- Keeps a planter cup from sliding while a small robot drives and turns.
- The cup's foot is 76 mm across and its wall widens by about 1 mm in diameter per 10 mm of height. It is lifted out by hand for watering.
- Glued between a 144 mm floor disc below and a 144 mm ring above, whose bore is 102 mm.
- The floor disc has screw-head holes that come to within 43 mm of the axis; these must be covered against drips.
- Three 2.9 mm tapping screws come up through the floor on radius 61 mm, at 90, 205 and 335°. They reach 13 mm above it, on into the upper ring.
- Cup, plant and water weigh up to 350 g. Indoors, with splashes.
- Yearly need: 5.

The cup needs a low wall around its foot, with enough play to drop in without aiming. A bore of 80 mm gives 2 mm all round as the foot enters, and about 1.5 mm once the cup stands on the floor, since it is nearly 77 mm across at the ring's top edge. It also covers the floor's screw-head holes with a 3 mm band of glued wood.

The ring is laser-cut from 9 mm MDF. That is cheap, glues well to its neighbours and gives the foot a wall of useful height from one sheet. The outside follows the neighbours' 144 mm, so the stack can be sealed with varnish as one block.

The screws run through this layer into the next, so three 2 mm pilot holes are drilled right through. They are undersized for the 2.9 mm thread to bite, yet large enough not to split the layers. On radius 61 mm they have 10 mm of wood outside them and 20 mm inside.

The model, in CadQuery:

```python
"""Seat ring."""

import math
import cadquery as cq

RING_D = 144
RING_T = 9
SEAT_BORE = 80
WOOD_SCREW_R = 61
WOOD_SCREW_ANGLES = (90, 205, 335)
PILOT_D = 2


def polar(radius, angle):
    return radius * math.cos(math.radians(angle)), radius * math.sin(math.radians(angle))


WOOD_SCREWS = [polar(WOOD_SCREW_R, a) for a in WOOD_SCREW_ANGLES]

result = (
    cq.Workplane("XY")
    .circle(RING_D / 2)
    .circle(SEAT_BORE / 2)
    .pushPoints(WOOD_SCREWS)
    .circle(PILOT_D / 2)
    .extrude(RING_T)
)
```
